Laboratory staff take a pipette's nozzle off for cleaning, by hand and often in wet gloves. This piece holds the nozzle on. Depths count down from the open end of the pipette's body.

- The housing carries an outside thread, M20 × 1, from 0.5 to 10.5 mm.
- The nozzle's flange, Ø18.6 × 2.4 mm, must be clamped against the housing's end at 10.5 mm. Below the flange the nozzle is up to Ø12 mm.
- On one side an arm of the tip release slides up and down. Its flat face is 13.2 mm from the axis.
- The tip release's cup begins at 15.6 mm.
- Thumb force pulls the nozzle down with up to 40 N.
- It is wiped with 70% ethanol.
- Production is 10,000 a year.

This is a cap nut: a threaded skirt with an inward lip under the nozzle's flange. It runs from 0.6 to 15.2 mm, which leaves a gap to the body above and to the cup below. The lip is 2.3 mm thick; 40 N shears it with about 0.3 MPa, so strength doesn't decide the material. Ethanol does, and PP is untouched by it.

The outside is Ø24.4 mm, close to the largest that clears the sliding arm, with 1 mm to spare. A large diameter helps wet fingers, and so do 16 flutes, each 0.5 mm deep. They leave 1.6 mm of wall outside the thread.

It is injection moulded, with the thread formed on a core that unscrews. A 1 mm pitch is coarse enough to mould cleanly. The flutes widen downward by their draft and stop short of the upper rim, which stays round. The thread's mouth is opened to Ø20.8 mm, so the nut finds its start.

CAD program (OpenSCAD, mm):

```openscad
// Connecting nut.

$fn = 96;

DRAFT = 0.6;
CARRIER_END = -10.5;
NUT_THREAD = 20;
FLANGE_T = 2.4;
NOZZLE_HEAD_D = 12;
NUT_D = 24.4;
NUT_TOP = -0.6;
NUT_END = -15.2;
NUT_EDGE = 0.4;
NUT_FLUTES = 16;

r = NUT_D / 2;
lip = CARRIER_END - FLANGE_T;

function unit(v) = v / norm(v);

// Arc of the given radius that rounds corner p between its neighbours a and b.
function rounded(a, p, b, radius, steps = 12) =
    let (
        u = unit(a - p),
        v = unit(b - p),
        half = acos(u * v) / 2,
        centre = p + unit(u + v) * radius / sin(half),
        first = p + u * radius / tan(half) - centre,
        start = atan2(first[1], first[0]),
        sweep = sign(cross(v, u)) * (180 - 2 * half)
    )
    [for (i = [0 : steps])
        centre + radius * [cos(start + sweep * i / steps), sin(start + sweep * i / steps)]];

// (radius, height) corners of the nut's section
points = [
    [NOZZLE_HEAD_D / 2 + 0.2, NUT_END],
    [r - 1.4, NUT_END],
    [r - 0.15, NUT_END + 1.2],
    [r, NUT_TOP],
    [NUT_THREAD / 2 + 0.4, NUT_TOP],
    [NUT_THREAD / 2, NUT_TOP - 1],
    [NUT_THREAD / 2, lip],
    [NOZZLE_HEAD_D / 2 + 0.2, lip]
];

module body() {
    rotate_extrude()
        polygon(concat(
            [points[0], points[1], points[2]],
            rounded(points[2], points[3], points[4], NUT_EDGE),
            [points[4], points[5]],
            rounded(points[5], points[6], points[7], 0.6),
            [points[7]]
        ));
}

// Grip flutes, widening towards the nut's end
module flutes() {
    length = -NUT_END;
    for (i = [0 : NUT_FLUTES - 1])
        rotate([0, 0, i * 360 / NUT_FLUTES])
            translate([r + 1.7, 0, NUT_TOP - 1.5 - length])
                cylinder(h = length, r1 = 2.2 + length * tan(DRAFT), r2 = 2.2);
}

difference() {
    body();
    flutes();
}
```
